- The upright shell in which hydrogen is washed with water, above a water tank.
- Datum: its foot, on the tank's roof. Angles run anticlockwise from the vent.
- Roof: opening Ø440, inside a square of ribs 565 across and 50 high.
- Pipes that enter:
  - vent Ø220, 165 up, at 0°
  - raw gas Ø114.3, 1,630 up, at −10°
  - spray Ø60.3, 2,800 up, at 180°
- Held inside, each Ø529.8: a tray 380 up, packing from 1,780 to 2,580, a mist pad from 2,920 to 3,070.
- Held outside: two rings and a top flange, each with a bore of 540.2. The lid's gasket lies 3,130 up.
- Load: about 250 kg of fittings; gas at up to 0.1 bar.
- Wet hydrogen inside, a hall at up to 45 °C outside.
- 20 a year.

Everything in this column sits at its own height in one straight bore, so I make it a single plain shell: Ø540, wall 5, 3,130 long. At the brief's sizes, the bore of 530 leaves 0.1 round the tray, the packing and the mist pad, and the rings and the flange have as little outside. That is too tight for a rolled shell, which comes out a millimetre or so out of round: parts of those sizes jam on their way in. The shell can't give the room itself, for with 2 on both sides its wall would shrink to 1.2. So I ask the designers of these parts to bring the three inside down to Ø526, and to open the bores of the rings and the flange to 544. That leaves 2 all round, still close enough to weld or tack. The shell keeps its size, and goes together only with parts made to these new ones.

It is stainless 304, because it stays wet and rust would wash into the packing. Plate is cut, rolled and closed with one long seam, which is ground flush inside and out; then the shell is rolled once more to true it.

Strength asks little. At 0.1 bar the hoop stress is 0.01 × 265 / 5 = 0.5 MPa, and the weight adds less than 1 MPa.

Each of the three side holes is 0.2 wider than its pipe, for welding. Their order makes the process work. Raw gas enters below the packing and meets the spray from above. The vent's hole lies under the tray, so gas reaches it only by way of the tank. At Ø540 the shell stands 12 clear of the roof's ribs.

CAD program (build123d, mm):

```python
"""Scrubber column."""

from math import cos, radians, sin
from build123d import *

Z = Vector(0, 0, 1)
WELD_GAP = 0.2  # a hole is so much wider than the pipe that is welded into it
DN50 = (60.3, 4, 120)
DN100 = (114.3, 6, 180)
SCRUB_TOP = 1570
ROOF_RIB_H = 50
COLUMN_D, COLUMN_WALL, COLUMN_TOP = 540, 5, 4700
GAS_INLET_Z = 3200
SPRAY_Z = 4370
H2_VENT_D = 220
H2_VENT_Z = SCRUB_TOP + ROOF_RIB_H + H2_VENT_D / 2 + 5
GAS_INLET_TURN = -10
ON_BASE = (Align.CENTER, Align.CENTER, Align.MIN)


def at(origin, z=Z, x=None):
    """The place of a piece whose own z and x axes point along z and x."""
    return Plane(origin=origin, x_dir=x, z_dir=z).location


def polar(radius, angle, z=0):
    return Vector(radius * cos(radians(angle)), radius * sin(radians(angle)), z)


def boss(start, way, length, d, mode=Mode.ADD):
    with Locations(at(start, way)):
        Cylinder(d / 2, length, align=ON_BASE, mode=mode)


def bore(start, way, length, d):
    boss(start, way, length, d, Mode.SUBTRACT)


def tube(d, wall, length, ports=()):
    """A tube or rolled shell on z = 0. Ports (angle, z, pipe diameter) pierce its wall."""
    with BuildPart() as part:
        Cylinder(d / 2, length, align=ON_BASE)
        bore((0, 0, 0), Z, length, d - 2 * wall)
        for angle, z, size in ports:
            bore((0, 0, z), polar(1, angle), d, size + WELD_GAP)
    return part.part


ports = [(0, H2_VENT_Z, H2_VENT_D), (GAS_INLET_TURN, GAS_INLET_Z, DN100[0]), (180, SPRAY_Z, DN50[0])]

result = tube(COLUMN_D, COLUMN_WALL, COLUMN_TOP - SCRUB_TOP, [(angle, z - SCRUB_TOP, d) for angle, z, d in ports])
```
